This wall closes one end of a driverless carrier's welded steel body and carries its lamps, sensors and controls. In mm: x from the centreline, seen from outside; z from the ground.
- Meets deck at z 690, floor at z 175, side walls at x ±1,000, uprights behind at x ±450 to ±460. Below z 455 it ends at x ±925.
- Lamps (±600, 605): M5 at 77 along ±x and ±z.
- Ultrasonic sensors (±520, 370): M5 at ±29, ±38.
- Lids 300 × 290 (±265, 355): M6 at ±105, ±136; arm access.
- Charger plate (0, 320): M6 at ±86, ±80; wiring access at z 310.
- Display (800, 450): body 170 × 108; M4 at ±95, ±63.
- 22 mm buttons: x 730, 777, 824, 871 at z 590; stop (920, 635).
- Camera: M4 (±25, 620).
- Scanner, 4 kg, 130 out: M6 (-983 and -917, 635).
- Leads pass behind each device.
- Drains Ø20 (±855, 210), lower edges 25 above the floor, which outside the uprights itself drains round the scanners set in it; sight hole Ø14 (0, 465).
- 24 a year.

Nearly everything here is a hole in a known place, so one flat laser-cut plate does the job. S355 welds directly to the body.

I take 6 mm because most fittings are screwed on from outside: M6 then gets six turns of thread and needs no nuts behind. The scanner asks little of it: 4 kg at 3 g and 130 mm is 15 Nm on two screws. Threads are drilled and tapped after welding, which keeps spatter out of them.

The lid openings are 250 × 240 with R20 corners. They admit an arm and leave the lid a 25 mm border to rest on. The display gets a 174 × 112 cut-out, 2 mm clear all round. Lead holes are Ø20.

The lower corners step in at z 455 to ±925. Larger cut edges get a 0.3 mm chamfer on both faces, since hands reach through them.

The part in CadQuery (millimetres):

```python
"""End wall, drawn lying flat: x runs from the centreline, y is the height above the ground (the brief's z), and the outside faces up, at z = 6."""

import math
import cadquery as cq

EDGE_BREAK = 0.3  # chamfer on cut edges that a hand meets
HALF_W = 1000
DECK_Z = 700
DECK_T = 10
WALL = 6
UNDER = DECK_Z - DECK_T
END_LOW = 175
NOTCH, NOTCH_Z = 75, 455  # the cut lower corners
LEAD_D = 20
BUTTON_HOLE = 22.5  # IEC 60947-5-1
LAMP_X = 600
LAMP_Z = 605
LAMP_PCD = 154
HATCH = (300, 290)
HATCH_X = 265
HATCH_Z = 355
HATCH_SCREWS = (105, 136)
DOCK_Z = 320
DOCK_SCREWS = (86, 80)
CHARGER = (136, 186, 36)
CHARGER_Z = -10
CAMERA_Z = 630
CAMERA_SCREWS = (25, -10)
SONAR_X = 520
SONAR_Z = 370
SONAR_SCREWS = (29, 38)
BUTTON_X = 730
BUTTON_Z = 590
BUTTON_PITCH = 47
END_STOP = (920, 635)
DISPLAY_AT = (800, 450)
DISPLAY_CUT = (174, 112)
DISPLAY_SCREWS = (95, 63)
DRAIN_X, DRAIN_Z, SIGHT_Z, SIGHT_D = 855, 210, 465, 14
SCANNER_Z = 685
BRACKET_X = -950
BRACKET_SCREW = (33, 50)


def polar(r, angle):
    return r * math.cos(math.radians(angle)), r * math.sin(math.radians(angle))


def ring(d, count, start=0):
    return [polar(d / 2, start + 360 * k / count) for k in range(count)]


def four(x, y, at=(0, 0)):
    return [(at[0] + i * x, at[1] + j * y) for i in (1, -1) for j in (1, -1)]


def moved(points, at):
    return [(x + at[0], y + at[1]) for x, y in points]


def mirrored(half):
    """An outline from its right half."""
    return half + [(-x, y) for x, y in reversed(half)]


def windows(points, length, width, r):
    return cq.Workplane("XY").pushPoints(points).rect(length, width).extrude(WALL).edges("|Z").fillet(r)


BUTTONS = [(BUTTON_X + k * BUTTON_PITCH, BUTTON_Z) for k in range(4)]
CAMERA_HOLES = [(s * CAMERA_SCREWS[0], CAMERA_SCREWS[1]) for s in (1, -1)]
BRACKET_HOLES = [(BRACKET_X + s * BRACKET_SCREW[0], SCANNER_Z - BRACKET_SCREW[1]) for s in (1, -1)]

leads = [(0, CAMERA_Z), (BRACKET_X, SCANNER_Z - BRACKET_SCREW[1])]
screws_5 = []
screws_6 = four(*DOCK_SCREWS, (0, DOCK_Z)) + BRACKET_HOLES
for s in (1, -1):
    leads += [(s * LAMP_X, LAMP_Z), (s * SONAR_X, SONAR_Z), (s * DRAIN_X, DRAIN_Z)]
    screws_5 += moved(ring(LAMP_PCD, 4), (s * LAMP_X, LAMP_Z)) + four(*SONAR_SCREWS, (s * SONAR_X, SONAR_Z))
    screws_6 += four(*HATCH_SCREWS, (s * HATCH_X, HATCH_Z))
screws_4 = four(*DISPLAY_SCREWS, DISPLAY_AT) + moved(CAMERA_HOLES, (0, CAMERA_Z))

# the plate and the openings that a finger goes in, with their edges broken
wall = (
    cq.Workplane("XY")
    .polyline(mirrored([(HALF_W - NOTCH, END_LOW), (HALF_W - NOTCH, NOTCH_Z), (HALF_W, NOTCH_Z), (HALF_W, UNDER)]))
    .close()
    .extrude(WALL)
    .cut(windows([(HATCH_X, HATCH_Z), (-HATCH_X, HATCH_Z)], HATCH[0] - 50, HATCH[1] - 50, 20))
    .cut(windows([(0, DOCK_Z + CHARGER_Z)], CHARGER[0] + 4, CHARGER[1] + 4, 6))
    .cut(windows([DISPLAY_AT], *DISPLAY_CUT, 3))
    .pushPoints(leads)
    .circle(LEAD_D / 2)
    .cutThruAll()
    .pushPoints([*BUTTONS, END_STOP])
    .circle(BUTTON_HOLE / 2)
    .cutThruAll()
    .pushPoints([(0, SIGHT_Z)])
    .circle(SIGHT_D / 2)
    .cutThruAll()
    .faces("|Z")
    .edges()
    .chamfer(EDGE_BREAK)
)

# screw holes, left sharp
for points, d in ((screws_4, 4), (screws_5, 5), (screws_6, 6)):
    wall = wall.pushPoints(points).circle(d / 2).cutThruAll()

result = wall
```
